A waiting ball, 50 mm across and 28 g, leans on the end of this lever until a solenoid swings the lever away and the ball drops. Seen from the lever's 3 mm pivot pin, the ball's centre is 51 mm off, forward and up at 45°, and it presses with about 0.4 N. The solenoid's 2 mm cross pin moves straight down a line 14.5 mm behind the pivot, from 5 mm above its level to 5 mm below, with at most a few newtons. The lever moves in a 2 mm gap between two housing halves; with the gate shut it rests against an edge of that gap that runs parallel to the line from pivot to ball, 4.5 mm on its lower side. Balls are wet and covered in felt, which must not snag. One per launcher, 50,000 a year.

The ball's weight must not open the gate, so the arm points from the pivot straight at the ball's centre: the push has no lever about the pin. The arm is 26 mm long, and its end is an arc about the pivot, so it slides out from under the ball without lifting it.

A second arm, 19° above level with the gate shut, takes the solenoid's pin. Ten millimetres of travel turn the lever by 38°. The pin moves in a straight line and its distance from the pivot changes by 0.8 mm, so it runs in a slot, 2.3 mm wide.

Both arms are 9 mm wide, which brings the first one's edge onto the stop. The lever is stamped from 1.5 mm stainless 304: it stands the wet and leaves 0.25 mm a side in the gap. One stroke cuts outline, 3.2 mm hole and slot together, and tumbling takes off the burr that would catch felt.

CAD program (FreeCAD, mm):

```python
"""Gate lever. About its pivot; x points to the rear and y up."""

import math
import FreeCAD as App
import Part
from FreeCAD import Vector


def sin(degrees):
    return math.sin(math.radians(degrees))


def cos(degrees):
    return math.cos(math.radians(degrees))


def tan(degrees):
    return math.tan(math.radians(degrees))


PLAY = 0.2  # on the diameter, between the pivot pin and its hole
LEVER_LEAN, LEVER_L, LEVER_W, LEVER_T, LEVER_TAIL = 45, 26, 9, 1.5, 20
TIP_ARC = 7  # degrees each way: the lever's end is an arc about its pivot, so it need not lift the ball to leave it
STROKE = 10
SWING = 38
PIVOT_D = 3
GATE_PIN_D = 2
ARM = STROKE / 2 / tan(SWING / 2)  # from the pivot to the plunger's line


def on_lever(turn, out, aside=0):
    """A point in the lever's plane, so far out from the pivot along an arm and so far to the left of it."""
    return out * cos(turn) - aside * sin(turn), out * sin(turn) + aside * cos(turn)


def rounded_face(outline):
    """A face in XY from its corners, each given as x, y, radius."""
    points = [Vector(x, y, 0) for x, y, _ in outline]
    arcs = []
    for i, (_, _, r) in enumerate(outline):
        corner = points[i]
        back = (points[i - 1] - corner).normalize()
        ahead = (points[(i + 1) % len(points)] - corner).normalize()
        half = back.getAngle(ahead) / 2
        inward = (back + ahead).normalize()
        reach = r / math.tan(half)
        arcs.append((corner + back * reach, corner + inward * (r / math.sin(half) - r), corner + ahead * reach))
    edges = []
    for i, (start, middle, end) in enumerate(arcs):
        edges.append(Part.Arc(start, middle, end).toShape())
        edges.append(Part.LineSegment(end, arcs[(i + 1) % len(arcs)][0]).toShape())
    return Part.Face(Part.Wire(edges))


STRUT, TAIL = 90 + LEVER_LEAN, SWING / 2  # the lever's two arms with the gate shut, in degrees up from the rear
MITRE = LEVER_W / 2 / sin((STRUT - TAIL) / 2)
LEVER_OUTLINE = [  # x, y, radius
    *[(*on_lever(TAIL, LEVER_TAIL, edge * LEVER_W / 2), 3) for edge in (-1, 1)], (*on_lever((STRUT + TAIL) / 2, MITRE), 2),
    *[(*on_lever(STRUT, LEVER_L / cos(TIP_ARC) - abs(aside) * tan(TIP_ARC), aside), 1 if aside else LEVER_L) for aside in (-LEVER_W / 2, 0, LEVER_W / 2)],
    (*on_lever((STRUT + TAIL) / 2, -MITRE), LEVER_W / 2)]
LEVER_HOLE, LEVER_SLOT_W, LEVER_SLOT = PIVOT_D + PLAY, GATE_PIN_D + 0.3, (ARM - 0.4, ARM / cos(TAIL) + 0.4)

lever = rounded_face(LEVER_OUTLINE).extrude(Vector(0, 0, LEVER_T))
hole = Part.makeCylinder(LEVER_HOLE / 2, LEVER_T + 2, Vector(0, 0, -1))

near, far = LEVER_SLOT
r = LEVER_SLOT_W / 2
a, b, c, d, e, f = [Vector(*on_lever(TAIL, out, aside), -1) for out, aside in (
    (near, r), (near - r, 0), (near, -r), (far, -r), (far + r, 0), (far, r))]
slot = Part.Face(Part.Wire([
    Part.Arc(a, b, c).toShape(),
    Part.LineSegment(c, d).toShape(),
    Part.Arc(d, e, f).toShape(),
    Part.LineSegment(f, a).toShape(),
])).extrude(Vector(0, 0, LEVER_T + 2))

result = lever.cut(hole).cut(slot)
Part.show(result)
```
